We need the middle band of a small servo's case, 20,000 a year. It joins two covers and takes the heat of the motor, 2.7 W for long periods.

Take the band's lower face as z = 0, with the origin at its centre and x toward the output end. The covers meet it at z = 0 and z = 10.5, with an outline of 40.5 × 20 mm and corner radii of 2 mm. Their locating lips will follow your inside shape.

The motor, 17 mm across, stands upright at x = −9.6 and enters from above until its front is level with z = 10.5. A 1.99 mm gear pin at the origin needs something to stand on at z = 10.5. Four 2 mm screws pass through at x = ±18, y = ±7.75. A circuit board, notched to suit your shape, fills the space from x = 0.6 to 18.65, 16.8 mm wide. At the output end a rubber lip hooks up behind the wall, 1.25 mm in from the outer face.

Every neighbour is fitted along z, so one constant section does the whole job. I extrude it in 6063-T6, saw it to 10.5 mm, bore the motor seat and anodise it. Milling each piece from solid would cut most of the metal away.

The seat is 17.1 mm, which leaves 0.05 mm a side for a heat-carrying bond. Its ring is open over 130° toward the end wall, so the motor's space and the corner spaces are one hollow. The board's space is the second.

The screws run in 2.4 mm ports. Each port opens inward through a 1.4 mm slit, so the die needs no thin core for it. A round column of 1.3 mm radius, grown onto the motor's ring, supports the pin. The outer walls are 1.2 mm, which lets the rubber lip hook behind them. A 45° lead-in guides the motor in.

The model, in CadQuery:

```python
"""Middle case."""

import math
import cadquery as cq


class Gear:
    def __init__(self, module, teeth, shift, addendum, thinning):
        self.module, self.teeth = module, teeth
        self.shift, self.addendum, self.thinning = shift, addendum, thinning


LENGTH = 40.5
WIDTH = 20
CORNER_R = 2
MIDDLE_H = 10.5
RIM_CHAMFER = 0.1
OUT_X = LENGTH / 2 - 9
SCREW_X = 36
SCREW_Y = 15.5
WALL = 1.2
LEAD_IN = 0.3
PORT_D, PORT_SLIT, LUG_R, PROFILE_R = 2.4, 1.4, 2.2, 0.4  # screw ports of the profile
MOTOR_SEAT_D, SEAT_OPENING, PIN_REST_R = 17.1, 130, 1.3
MOTOR_PINION, FIRST_WHEEL = Gear(0.3, 9, 0.45, 0.85, 0.03), Gear(0.3, 55, -0.45, 1, 0.03)  # module 0.3, the finest hob
THIRD_PINION, OUTPUT_WHEEL = Gear(0.5, 16, 0.4, 0.9, 0.01), Gear(0.5, 29, -0.4, 1, 0.02)
MIDDLE_X = OUT_X - OUTPUT_WHEEL.module * (OUTPUT_WHEEL.teeth + THIRD_PINION.teeth) / 2
MOTOR_X = MIDDLE_X - FIRST_WHEEL.module * (FIRST_WHEEL.teeth + MOTOR_PINION.teeth) / 2
CORNERS = [(i * SCREW_X / 2, j * SCREW_Y / 2, math.degrees(math.atan2(j, i))) for i, j in ((1, 1), (-1, 1), (-1, -1), (1, -1))]


def polar(r, degrees):
    return r * math.cos(math.radians(degrees)), r * math.sin(math.radians(degrees))


def sharp_corners(body):
    """The upright edges of a prism on XY at which its outline changes direction."""
    outline = body.faces("<Z").edges().vals()

    def is_sharp(upright):
        center = upright.Center()
        corner = cq.Vector(center.x, center.y, 0)
        first, second = (edge.tangentAt(end) for edge in outline for end in (0, 1) if (edge.positionAt(end) - corner).Length < 1e-4)
        return first.cross(second).Length > 0.01

    return body.edges("|Z").filter(is_sharp)


def corner_blocks(r):
    """The four corners of the case, out from a circle of radius r about each screw."""
    return (
        cq.Sketch()
        .rarray(SCREW_X + 10, SCREW_Y + 10, 2, 2)
        .rect(10 + 2 * r, 10 + 2 * r)
        .reset()
        .vertices()
        .fillet(r)
        .reset()
    )


def middle_room():
    """The room in the extruded section: an open ring for the motor, a rest for the middle pin and a screw port in each corner"""
    opening = [polar(MOTOR_SEAT_D, 180 + k * SEAT_OPENING / 2) for k in (-1, 0, 1)]
    ring = (
        cq.Sketch()
        .push([(MOTOR_X, 0)])
        .circle(MOTOR_SEAT_D / 2 + WALL)
        .polygon([(0, 0), *opening, (0, 0)], mode="s")
        .reset()
        .push([(MIDDLE_X, 0)])
        .circle(PIN_REST_R)
        .reset()
    )
    slit = LUG_R + 0.5
    slits = [
        cq.Location((x, y, 0), (0, 0, 1), way + 180) * cq.Location((slit / 2, 0, 0))
        for x, y, way in CORNERS
    ]
    profile = (
        cq.Sketch()
        .rect(LENGTH - 2 * WALL, WIDTH - 2 * WALL)
        .face(ring, mode="s")
        .face(corner_blocks(LUG_R), mode="s")
        .push([(MOTOR_X, 0)])
        .circle(MOTOR_SEAT_D / 2)
        .reset()
        .push([(x, y) for x, y, way in CORNERS])
        .circle(PORT_D / 2)
        .reset()
        .push(slits)
        .rect(slit, PORT_SLIT)
        .reset()
        .clean()
    )
    room = cq.Workplane("XY").placeSketch(profile).extrude(MIDDLE_H)
    return sharp_corners(room).fillet(PROFILE_R)


case = (
    cq.Workplane("XY")
    .rect(LENGTH, WIDTH)
    .extrude(MIDDLE_H)
    .edges("|Z")
    .fillet(CORNER_R)
    .faces("|Z")
    .edges()
    .chamfer(RIM_CHAMFER)
    .cut(middle_room())
)

# lead-in for the motor
lead_in = cq.Solid.makeCone(
    MOTOR_SEAT_D / 2 - LEAD_IN,
    MOTOR_SEAT_D / 2 + LEAD_IN,
    2 * LEAD_IN,
    pnt=cq.Vector(MOTOR_X, 0, MIDDLE_H - 2 * LEAD_IN),
    dir=cq.Vector(0, 0, 1),
)

result = case.cut(cq.Workplane(obj=lead_in))
```
